A robotic mower's camera looks forward through this part, which also carries the camera. Measure from the lens's axis, and forward from the front face of the camera's board. The opening is 95 mm wide at its foot, 19 mm below the axis, and 86 mm wide at its upper corners, 10 mm above it. Its top is arched to 16 mm. The plastic nose cover bounds it down to 14 mm below the axis, and a notch in the frame under the cover bounds the rest, at least 0.5 mm further out on each side. The cover's face is 13.5 mm forward at the axis and leans back by 7°; its wall is 3 mm thick. The camera is sealed. Its lens is 14 mm across, reaches 9 mm forward and sees a wide angle. The board has holes for 2.9 mm screws, 14 mm to each side of the axis. Hose jets, sun and flying grass reach the outside. Make 20,000 a year.

The pane must be clear and take knocks from grit, which points to polycarbonate, in a UV-stabilised grade, since the sun yellows the plain one. It is 2.5 mm thick and fills the opening closely, so it can be bonded to the cover along its sides and top, within the 3 mm wall. Its face lies 0.8 mm behind the cover's, which shields it from scraping, and it leans with the cover.

Two posts on its back, 6 mm across, carry the camera's board. Pane and camera then go in as one unit, and no other part comes between them to shift the lens. The lens ends 1.2 mm behind the pane on its axis, but only 0.3 mm behind it at its upper rim, since the pane leans back; once focused, it mustn't stand out further than 9 mm. The small gap keeps the posts beside the lens and out of its wide view.

The posts' holes are 2.6 mm across at the mouth, narrowing to 2.4 mm, and 9.5 mm deep, for thread-forming screws, and end before the pane, so water has no way in through them. Midway they are about 0.85 of the screw's diameter. Holes of 2.3 mm, narrowing to 2.1 mm, would be too tight for polycarbonate, which cracks in time round a strained thread.

The pane's foot isn't bonded. In the middle, the frame's wall ends up to 1.1 mm ahead of it, and a jet through this slit would wet the pane's back, which blurs the view. So a self-adhesive strip of soft closed-cell foam, 5 mm thick, 5 mm high and 97 mm long, is stuck to the pane's back along its foot. It presses on the notch's rear edge, about 3 mm behind the pane, which squeezes it by about a third, and on the notch's ends, which are 96 mm apart. Set straight down, the cover would drag the strip over that edge: set it down 3 mm further forward, then push it back and screw it on. One moulding makes pane and posts together.

The part in CadQuery (millimetres):

```python
"""Camera window. The nose is toward -y; the lens's axis is at x = 0, z = 174, and the front face of the camera's board at y = -445."""

import math
import cadquery as cq

WALL = 3
SMALL_PILOT = 2.6  # at the mouth, for 2.9 thread-forming screws in polycarbonate
SMALL_BOSS = 6
POD_Y, POD_HALF, POD_TOP_HALF, POD_Z, POD_TOP_Z, POD_ARCH = -461, 51, 46, 155, 186, 7  # camera housing
CAMERA_Z, CAMERA_Y = 174, -445
CAMERA_SCREWS = [(-14, CAMERA_Z), (14, CAMERA_Z)]


def tan(degrees):
    return math.tan(math.radians(degrees))


def post(at, d, y0, y1, draft=0.6):
    """A round boss or core pin along y, d across at y0, that narrows toward y1."""
    height = abs(y1 - y0)
    foot = cq.Vector(at[0], y0, at[1])
    return cq.Solid.makeCone(d / 2, d / 2 - height * tan(draft), height, foot, cq.Vector(0, math.copysign(1, y1 - y0), 0))


def pod_outline(y, inset=0, low=POD_Z):
    lean = (POD_HALF - POD_TOP_HALF) / (POD_TOP_Z - POD_Z)
    high = POD_TOP_Z - inset * 0.7

    def side(s, z):
        return (s * (POD_HALF - inset - (z - POD_Z) * lean), z)

    return (
        cq.Workplane("XZ", origin=(0, y, 0))
        .moveTo(*side(-1, low))
        .lineTo(*side(1, low))
        .lineTo(*side(1, high))
        .threePointArc((0, POD_TOP_Z + POD_ARCH - inset), side(-1, high))
        .close()
    )


def pod_face(back, z):
    """The point (y, z) on the housing's leaning front face, moved back."""
    return (POD_Y + back + 4 * (z - POD_Z) / (POD_TOP_Z - POD_Z), z)


def pod(inset=0, low=140):
    """The nose cover's housing round the camera, which rises a little as it runs back."""
    outline = pod_outline(-470, inset, low).val()
    return cq.Workplane(obj=cq.Solid.extrudeLinear(outline, [], cq.Vector(0, 75, 3)))


# a foam strip, 5 x 5 x 97, is stuck to the back face along its foot
pane = (
    cq.Workplane("YZ")
    .polyline([pod_face(0.8, 140), pod_face(3.3, 140), pod_face(3.3, 200), pod_face(0.8, 200)])
    .close()
    .extrude(60, both=True)
)
window = pod_outline(-470, WALL + 0.2).extrude(-30).intersect(pod(WALL + 0.55)).intersect(pane)

for at in CAMERA_SCREWS:
    window = window.union(cq.Workplane(obj=post(at, SMALL_BOSS, -456.5, CAMERA_Y)))
    window = window.cut(cq.Workplane(obj=post(at, SMALL_PILOT, CAMERA_Y, -454.5)))

result = window
```
